A gas spring that balances a robot's arm swings on this pin. Distances run inward from the outer face of a steel side plate.

- Side plate: 0 to 15 mm, bored 36 mm, with two M6 threads on a 51 mm circle round the bore.
- Spring eye: 45 to 105 mm, bushed for a 30 mm pin, 64 mm outside.
- Cast bracket: 106 to 209 mm, bored 30 mm.
- The spring pushes with 20 kN across the pin. The bracket must be able to hold it even if the side plate gives no support.
- The pin goes in from outside, with the spring in place but still empty, and must neither turn nor creep out. The spring is charged once its pins are home.
- The eye rocks on it at every robot cycle.
- 200 a year.

The pin enters from one side, so its diameters only grow toward the head: 30 mm through bracket and eye, 36 through the side plate, then a head 66 across and 8 thick. Two 6.6 mm holes in the head take M6 screws, which stop it turning or creeping.

The 30 mm part reaches 203 mm, so 97 mm of it sits in the bracket. The 36 mm neck ends 1 mm before the spring's eye and keeps it in place sideways. Both diameters are 0.04 undersize, to slide in by hand.

If the bracket alone holds the pin, the load acts 31 mm outside it: 20,000 x 31 = 620 N m, or 235 MPa in a 30 mm round. That suits 42CrMo4. The pin is turned, hardened under the rocking eye and ground. Bearing pressure there is 20,000 ÷ (30 x 60) = 11 MPa.

CAD program (build123d, mm):

```python
"""Cheek pin, which holds the spring to the side plate and the bracket.

z = 0 is the side plate's outer face, under the pin's head; inward is -z.
RIGHT_PAD, BALANCER_Z and CHEEK_PIN_END count outward from the arm's middle plane, which lies 275 mm inside that face.
"""

import math
from collections import namedtuple
from build123d import *

LEAD = 0.8  # lead-in chamfers
SLIP = 0.04  # comes off a spigot
PITCH = {3: 0.5, 4: 0.7, 5: 0.8, 6: 1, 8: 1.25, 10: 1.5, 12: 1.75, 16: 2, 20: 2.5, 24: 3, 25: 1.5}
TAP_DRILL = {3: 2.5, 4: 3.3, 5: 4.2, 6: 5, 8: 6.8, 10: 8.5, 12: 10.2, 16: 14, 20: 17.5, 24: 21, 25: 23.5}
CLEARANCE = {3: 3.4, 4: 4.5, 5: 5.5, 6: 6.6, 8: 9, 10: 11, 12: 13.5, 16: 17.5, 20: 22, 24: 26}
DRILL_POINT = 118
Drilled = namedtuple("Drilled", "spots d depth reamed", defaults=[False])
Sunk = namedtuple("Sunk", "spots d height")  # a flat seat at the spot, cleared this high above it
Seat = namedtuple("Seat", "place steps square", defaults=[False])  # a bore: (diameter, depth) from its mouth inward; square: no lead-in at its shoulders
Track = namedtuple("Track", "place radius start end wide deep")  # a curved slot about the place's z, with its round ends centred at these angles


def polar(radius, angle):
    return radius * math.cos(math.radians(angle)), radius * math.sin(math.radians(angle))


def ring(count, d, z=0, start=0):
    return [Pos(*polar(d / 2, start + 360 * k / count), z) for k in range(count)]


RIGHT_PAD = 275
BALANCER_Z = 200
BALANCER_PIN, BALANCER_NECK, BALANCER_EYE, BALANCER_HEAD, BALANCER_HEAD_PCD = 30, 36, (64, 60), (66, 8), 51
CHEEK_PIN_END = 72


def profile(points):
    """A half section through (radius, z), to revolve about z."""
    return Face(Wire.make_polygon([(r, 0, z) for r, z in points]))


def stepped(*steps, inside=False, lead=LEAD):
    """(radius, z) along a shaft or bore of steps (diameter, from, to), with its outside corners chamfered."""
    way, points = (1 if inside else -1), []
    for k, (d, low, high) in enumerate(steps):
        for other, z, along in ((k - 1, low, 1), (k + 1, high, -1)):
            rise = (steps[other][0] - d) / 2 * way if 0 <= other < len(steps) else 2 * lead
            cut = min(lead, rise / 2)
            corner = [(d / 2 + way * cut, z), (d / 2, z + along * cut)] if cut > 0 else [(d / 2, z)]
            points += corner[::along]
    return points


def half_section(outside, inside=None):
    return profile(outside + (inside[::-1] if inside else [(0, outside[-1][1]), (0, outside[0][1])]))


def point_of(d):
    return d / 2 / math.tan(math.radians(DRILL_POINT / 2))


def drill_depth(holes):
    return holes.depth + (0 if holes.through else 3 * PITCH[holes.size])


def cutter(feature):
    """What a hole, seat, spot face or track takes away, about its own z."""
    if isinstance(feature, Track):
        with BuildPart() as slot:
            with BuildSketch():
                SlotArc(Edge.make_three_point_arc(*[polar(feature.radius, a) for a in (feature.start, (feature.start + feature.end) / 2, feature.end)]), feature.wide)
            extrude(amount=feature.deep, dir=(0, 0, -1))
        return slot.part
    if isinstance(feature, Seat):
        tops = [0] + [depth for _, depth in feature.steps]
        steps = [(d, -depth, -top) for (d, depth), top in zip(feature.steps, tops)][::-1]
        plain, wall = stepped(*steps, inside=True, lead=0), stepped(*steps, inside=True)
        points = plain[:-1] + wall[-2:] if feature.square else plain[:1] + wall[2:]
    elif isinstance(feature, Sunk):
        points = [(feature.d / 2, 0), (feature.d / 2, feature.height)]
    elif isinstance(feature, Drilled):
        points = [(0, -feature.depth - point_of(feature.d)), (feature.d / 2, -feature.depth), (feature.d / 2, 0)]
    elif feature.through:
        points = [(feature.size / 2, -feature.depth), (feature.size / 2, 0)]
    else:
        core, deep = TAP_DRILL[feature.size], drill_depth(feature)
        points = [(0, -deep - point_of(core)), (core / 2, -deep), (core / 2, -feature.depth), (feature.size / 2, -feature.depth), (feature.size / 2, 0)]
    return Solid.revolve(profile(([(0, points[0][1])] if points[0][0] else []) + points + [(0, points[-1][1])]), 360, Axis.Z)


def machine(*features):
    """Cuts the features from the part that is being built."""
    for feature in features:
        tool = cutter(feature)
        add([tool.moved(spot) for spot in ([feature.place] if isinstance(feature, (Seat, Track)) else feature.spots)], mode=Mode.SUBTRACT)


def clear(spots, size, depth):
    return Drilled(spots, CLEARANCE[size], depth)


def turned(outside, inside=None, *features):
    with BuildPart() as piece:
        revolve(half_section(outside, inside), Axis.Z)
        machine(*features)
    return piece.part


BALANCER_PIN_SPOTS = ring(2, BALANCER_HEAD_PCD, BALANCER_HEAD[1])


def balancer_pin_steps(face, end):
    """For a pin whose head and tip lie at these distances from the arm's middle plane."""
    shoulder = BALANCER_Z + BALANCER_EYE[1] / 2 + 1 - face
    return [(BALANCER_PIN - SLIP, end - face, shoulder), (BALANCER_NECK - SLIP, shoulder, 0), (BALANCER_HEAD[0], 0, BALANCER_HEAD[1])]


result = turned(stepped(*balancer_pin_steps(RIGHT_PAD, CHEEK_PIN_END)), None, clear(BALANCER_PIN_SPOTS, 6, BALANCER_HEAD[1]))
```
